This box hangs under a drone's hull and takes a 1.42 kg battery, 155 × 71 × 71 mm, slid in from the tail; 150 are needed a year. From the centre of its four M3 fixings (43.5 mm to either side, 66 mm fore and aft) on the hull's underside, the battery lies 42 mm ahead to 113 mm aft and 5 to 76 mm down, under two hull rails; its 18 × 8 mm plug, 7 mm above its underside, meets a floating socket on two M3 rubber mounts 54.5 mm ahead, 16.5 mm to either side and 83 mm down. A door closes at 103 mm aft, on a 4 × 40 mm upright pin 44 mm right and 107 mm aft and an M4 screw 50 mm left, both centred 40.5 mm down; a 7 mm switch sits 47 mm left and 83 mm down at the tail, landings press down with 980 N, rain gets in, and the battery must fit only one way.

Runners, bulkhead, hinge lugs and screw wells in one piece would need a complicated mould, so at 150 a year I sinter it in PA12 with 2 mm walls.

The landing load comes down on the floor. Four 11 mm wells run from floor to hull round the fixings, and a 2 mm web ties each to its side wall, so walls and floor hang on the screws together.

Two runners carry the battery level with the sill, and side guides leave 0.4 mm each side. A bulkhead at the front has a 21 × 11 mm window low down. Turned any other way, the plug hits the bulkhead or the door, which then cannot close. A second wall backs the socket and keeps rain from the front vents off it. Slots in the sides and front let air through, and 4 mm drains empty each room.

The hinge bore is reamed to 3.9 mm, so the 4 mm pin stays tight. Brass inserts take the door screw and the socket's mounts.

CAD program (CadQuery, mm):

```python
"""Battery box. Runners and guides lead the pack from the mouth to a bulkhead, whose window passes the plug only if the pack lies the right way; any other way the door stays 12 ajar.
The centre of the four fixings on the hull's underside lies at (0, 0, 175); z points up, the nose to -y, and the drone's left is +x."""

import cadquery as cq

CLEAR = {2: 2.4, 2.5: 2.9, 3: 3.4}  # clearance holes, ISO 273 medium
NYLON_PRESS = 0.1
BOX_SCREW_X = 43.5
BOX_SCREW_Y = 66
WALL = 2
BODY_X = 59
HULL_Z = 175
SHELL_PLAY = 0.3
SWITCH_X = 47
SWITCH_Z = 92
SWITCH_D = 7
BOX_Z, BOX_FRONT, BOX_REAR = 80, -88, 100
WELL_D, DRAIN_D = 11, 4
VENT_W, VENT_L, VENT_Z, SIDE_VENTS, FRONT_VENTS = 5, 39, 122, range(-56, 85, 28), range(-42, 43, 21)
PACK_W = 71
PACK_FRONT = -42
PACK_Z = 99
PACK_PLAY = 0.4
RAIL_X = 24
PACK_MID = PACK_Z + PACK_W / 2
XT_W = 18
XT_H = 8
XT_Z = 106
XT_FUNNEL = 1.5
JACK_H = 14
JACK_L = 20
JACK_SCREW = 16.5
JACK_PLAY = 0.5
JACK_Y, JACK_Z = PACK_FRONT - WALL - JACK_PLAY - JACK_L / 2, XT_Z - JACK_H / 2
DOOR_Y = 103
DOOR_SCREW = 50
DOOR_PLAY = 1.5
HINGE_X = -44
KNUCKLE_D = 8
KNUCKLE_L = 24
HINGE_PIN_D = 4
HINGE_PIN_L = 40
HINGE_Y = DOOR_Y + KNUCKLE_D / 2
HINGE_BORE = HINGE_PIN_D - NYLON_PRESS
BOBBIN_H = 7


def block(x, y, z):
    """A box between two values on each axis."""
    size = [abs(b - a) for a, b in (x, y, z)]
    return cq.Workplane("XY", origin=(min(x), min(y), min(z))).box(*size, centered=False)


def panel(w, h, r):
    return cq.Sketch().rect(w, h).vertices().fillet(r)


def box_body(wall=0):
    """The battery box's skin, or with a wall the room inside it."""
    return (
        cq.Workplane("XY", origin=(0, (BOX_FRONT + BOX_REAR) / 2, BOX_Z + wall))
        .rect(2 * (BODY_X - wall), BOX_REAR - BOX_FRONT - 2 * wall)
        .extrude(HULL_Z - BOX_Z - wall)
        .edges("|Z")
        .fillet(6 - wall)
        .faces("<Z")
        .edges()
        .fillet(3 - wall)
    )


def funnel(w, h, r, plane, size):
    """Chamfers the mouth of a rounded window that runs in along the plane's z."""
    inner = panel(w, h, r).moved(cq.Location(cq.Vector(0, 0, size)))
    return plane.placeSketch(panel(w + 2 * size, h + 2 * size, r + size), inner).loft()


side, reach, floor = PACK_W / 2 + PACK_PLAY, BODY_X - WALL, BOX_Z + WALL
bulkhead, back, shaft, seat = PACK_FRONT - WALL, JACK_Y - JACK_L / 2, JACK_SCREW + 5.5, JACK_Z - BOBBIN_H
bay = (2 * side, PACK_W + PACK_PLAY, 3)
mouth = cq.Workplane("XZ", origin=(0, DOOR_Y, PACK_MID + PACK_PLAY / 2))  # the bay's sill is level with the runners

door_seat = (
    cq.Workplane("XZ", origin=(0, DOOR_Y, PACK_MID))
    .placeSketch(panel(PACK_W + 2 * (DOOR_PLAY + WALL), PACK_W + 2 * (DOOR_PLAY + WALL), 5))
    .extrude(DOOR_Y - BOX_REAR)
)
side_vents = (
    cq.Workplane("YZ")
    .pushPoints([(y, VENT_Z) for y in SIDE_VENTS])
    .slot2D(VENT_L, VENT_W, 90)
    .extrude(BODY_X, both=True)
)
front_vents = (
    cq.Workplane("XZ", origin=(0, BOX_FRONT, 0))
    .pushPoints([(x, VENT_Z) for x in FRONT_VENTS])
    .slot2D(VENT_L, VENT_W, 90)
    .extrude(-WALL)
)
plug_window = (
    cq.Workplane("XZ", origin=(0, PACK_FRONT, XT_Z))
    .placeSketch(panel(XT_W + 2 * XT_FUNNEL, XT_H + 2 * XT_FUNNEL, 2))
    .extrude(WALL)
)
box = (
    box_body()
    .union(door_seat)
    .cut(box_body(WALL))
    .cut(mouth.placeSketch(panel(*bay)).extrude(DOOR_Y - BOX_REAR + WALL))
    .cut(funnel(*bay, mouth, 1))
    .cut(side_vents)
    .cut(front_vents)
    .union(block((-reach, reach), (bulkhead, PACK_FRONT), (floor, PACK_Z + PACK_W)))
    .union(block((-shaft - WALL, shaft + WALL), (back - WALL, bulkhead), (floor, VENT_Z + VENT_L / 2 + 8)))  # backs the socket and shields it from the vents' rain
    .cut(block((-shaft, shaft), (back, bulkhead), (floor, HULL_Z)))
    .cut(plug_window)
)

for s in (-1, 1):  # runner, guide with its rib, air way and the socket's boss
    air_way = (
        cq.Workplane("XZ", origin=(s * (side + 11), PACK_FRONT, VENT_Z + 6))
        .placeSketch(panel(12, 60, 5))
        .extrude(WALL)
    )
    boss = cq.Workplane("XY", origin=(s * JACK_SCREW, JACK_Y, floor)).circle(9 / 2).extrude(seat - floor)
    boss_hole = cq.Workplane("XY", origin=(s * JACK_SCREW, JACK_Y, seat)).circle(4 / 2).extrude(-7)  # M3 insert
    lug = [PACK_MID + s * z for z in (KNUCKLE_L / 2 + SHELL_PLAY, HINGE_PIN_L / 2)]  # of the door's hinge
    knuckle = (
        cq.Workplane("XY", origin=(HINGE_X, HINGE_Y, min(lug)))
        .circle(KNUCKLE_D / 2)
        .extrude(max(lug) - min(lug))
    )
    box = (
        box.union(block((s * RAIL_X - 0.8, s * RAIL_X + 0.8), (PACK_FRONT, BOX_REAR - WALL), (floor, PACK_Z)))
        .union(block((s * RAIL_X - 3, s * RAIL_X + 3), (PACK_FRONT, BOX_REAR - WALL), (PACK_Z - WALL, PACK_Z)))
        .union(block((s * side, s * (side + WALL)), (PACK_FRONT, BOX_REAR - WALL), (PACK_MID - 4, PACK_MID + 4)))
        .union(block((s * side, s * reach), (13, 15), (PACK_MID - 4, PACK_MID + 4)))
        .cut(air_way)
        .union(boss)
        .cut(boss_hole)
        .union(block((HINGE_X - KNUCKLE_D / 2, HINGE_X + KNUCKLE_D / 2), (BOX_REAR, HINGE_Y), lug))
        .union(knuckle)
    )

hinge_bore = (
    cq.Workplane("XY", origin=(HINGE_X, HINGE_Y, PACK_MID - HINGE_PIN_L / 2))
    .circle(HINGE_BORE / 2)
    .extrude(HINGE_PIN_L)
)
door_screw = cq.Workplane("XZ", origin=(DOOR_SCREW, DOOR_Y, PACK_MID))
switch = (  # arming switch
    cq.Workplane("XZ", origin=(SWITCH_X, BOX_REAR, SWITCH_Z))
    .circle(SWITCH_D / 2 + SHELL_PLAY)
    .extrude(WALL)
)
drains = (  # drains in every room, at both ends of the pack's
    cq.Workplane("XY", origin=(0, 0, BOX_Z))
    .pushPoints([(0, JACK_Y), *[(x, y) for x in (-32, 0, 32) for y in (BOX_FRONT + 7, PACK_FRONT + 5, BOX_REAR - 7)]])
    .circle(DRAIN_D / 2)
    .extrude(WALL)
)
box = (
    box.cut(hinge_bore)
    .union(door_screw.circle(11 / 2).extrude(12))
    .cut(door_screw.circle(5 / 2).extrude(10))  # M4 insert
    .cut(switch)
    .cut(drains)
)

# wells for the screws, each with a web that hangs the side wall on it
wells = (
    cq.Workplane("XY", origin=(0, 0, floor))
    .rarray(2 * BOX_SCREW_X, 2 * BOX_SCREW_Y, 2, 2)
    .circle(WELL_D / 2)
    .extrude(HULL_Z - floor)
)
webs = (
    cq.Workplane("XY", origin=(0, 0, floor))
    .rarray(BOX_SCREW_X + reach, 2 * BOX_SCREW_Y, 2, 2)
    .rect(reach - BOX_SCREW_X, WALL)
    .extrude(HULL_Z - floor)
)
well_bores = (
    cq.Workplane("XY", origin=(0, 0, BOX_Z))
    .rarray(2 * BOX_SCREW_X, 2 * BOX_SCREW_Y, 2, 2)
    .circle((WELL_D - 3) / 2)
    .extrude(HULL_Z - BOX_Z - 1.25 * WALL)
)
screw_holes = (
    cq.Workplane("XY", origin=(0, 0, HULL_Z))
    .rarray(2 * BOX_SCREW_X, 2 * BOX_SCREW_Y, 2, 2)
    .circle(CLEAR[3] / 2)
    .extrude(-2 * WALL)
)

result = box.union(wells).union(webs).cut(well_bores).cut(screw_holes)
```
